A toy's two driven wheels sit in a small turntable under its belly. The cover closes the turntable from below and keeps axle and gear in place. Heights are above the floor; x is across the axle, y along it, from the swivel's centre.

- Carrier: 38 mm disc that ends at the axle's centre line, height 9.5 mm. It has posts down to 7.7 mm at x ±14.5 for 2.2 × 6.5 mm tapping screws with 4.2 mm heads.
- Axle: 2 mm steel.
- Wheels: 19 mm across, from y 10.6 to 14.6 on each side, with hubs starting at y 10.
- Crown gear on the axle: 12.2 mm across.
- Fixed ring round the turntable: 40.9 mm inside.
- The toy's weight presses the axle up into the carrier. The cover holds it when the toy is lifted.
- Nothing but the wheels may touch a flat floor. 100,000 a year.

The cover parts from the carrier on the axle's centre line, so each piece holds half of the axle's 2.2 mm bores and the finished axle simply drops in. The toy's weight goes into the carrier's half, so plain ABS will do for the cover.

Its floor lies at 4 mm, which is too high to enclose the gear. A round tunnel, 15 mm across, therefore bulges down to 2 mm above the ground. Inside it is 12.8 mm, which leaves 0.3 mm round the gear. Ribs 2 mm thick at both ends of the tunnel hold the axle.

The wheels pass through slots that reach 9.3 mm either way. Where a wheel crosses the floor's inner face it is 8.5 mm, so 0.8 mm stays free.

Bosses meet the carrier's posts, and the screw heads sink into 5.2 mm counterbores, 2.2 mm deep, so they cannot scrape. The outer edge is rounded by 0.8 mm.

The part in FreeCAD (millimetres):

```python
"""Turntable cover."""

import math
import FreeCAD as App
import Part
from FreeCAD import Vector

DRAFT = 0.7  # degrees
CLEAR_D = 2.4
FREE_D = 2.2
CROWN_R = (4.7, 6.1)
DRIVE_WHEEL_D = 19
DRIVE_WHEEL_Y = 10.6
DISC_D = 38
DISC_Z = 4
DISC_SCREWS = [(14.5, 0), (-14.5, 0)]
AXLE_RIB = (-7.6, 7.6, 7.8, 9.8)
DRIVE_AXLE_Z = DRIVE_WHEEL_D / 2


def rod(at, h0, h1, d, draft=0):
    """A round pin along z, d across at its top h1, that narrows toward h0."""
    base = Vector(*at, h0)
    if draft:
        tip = d / 2 - (h1 - h0) * math.tan(math.radians(draft))
        return Part.makeCone(tip, d / 2, h1 - h0, base)
    return Part.makeCylinder(d / 2, h1 - h0, base)


def axle_rod(half_length, d):
    """A cylinder along the drive axle, centred on the piece."""
    return Part.makeCylinder(d / 2, 2 * half_length, Vector(0, -half_length, DRIVE_AXLE_Z), Vector(0, 1, 0))


def axle_rib():
    """The axle rib on the -y side; it narrows upward by its draft."""
    x0, x1, y0, y1 = AXLE_RIB
    z0, z1 = DISC_Z + 1.3, DRIVE_AXLE_Z
    t = (z1 - z0) * math.tan(math.radians(DRAFT))
    # a wedge narrows along its y, so it is drawn lying down and then stood up
    wedge = Part.makeWedge(x0, z0, y0, y0 + t, x0 + t, x1, z1, y1, y1 - t, x1 - t)
    return wedge.rotated(Vector(0, 0, 0), Vector(1, 0, 0), 90)


cover = rod((0, 0), DISC_Z, DRIVE_AXLE_Z, DISC_D, draft=1)
cover = cover.makeFillet(0.8, [e for e in cover.Edges if abs(e.CenterOfMass.z - DISC_Z) < 1e-4])

tunnel = axle_rod(9.8, 15).common(Part.makeBox(18, 20, DISC_Z + 1, Vector(-9, -10, 0)))  # axle tunnel
cover = cover.fuse(tunnel).removeSplitter()
cover = cover.cut(rod((0, 0), DISC_Z + 1.3, DRIVE_AXLE_Z, DISC_D - 2.4, draft=1))
cover = cover.cut(axle_rod(7.8, 2 * CROWN_R[1] + 0.6))

rib = axle_rib()
cover = cover.multiFuse([rib, rib.rotated(Vector(0, 0, 0), Vector(0, 0, 1), 180)]).removeSplitter()

window_y = DRIVE_WHEEL_Y - 0.6
for y in (window_y, -DISC_D):
    window = Part.makeBox(18.6, DISC_D - window_y, 1.3, Vector(-9.3, y, DISC_Z))
    cover = cover.cut(window.common(rod((0, 0), 0, 9, DISC_D - 3.2)))

cover = cover.multiFuse([rod(at, DISC_Z + 1.3, DISC_Z + 3.7, 7.6) for at in DISC_SCREWS]).removeSplitter()
for at in DISC_SCREWS:
    cover = cover.cut(rod(at, DISC_Z, DISC_Z + 2.2, 5.2))
    cover = cover.cut(rod(at, DISC_Z, DRIVE_AXLE_Z, CLEAR_D))
cover = cover.cut(axle_rod(11, FREE_D))

result = cover.removeSplitter()
Part.show(result)
```
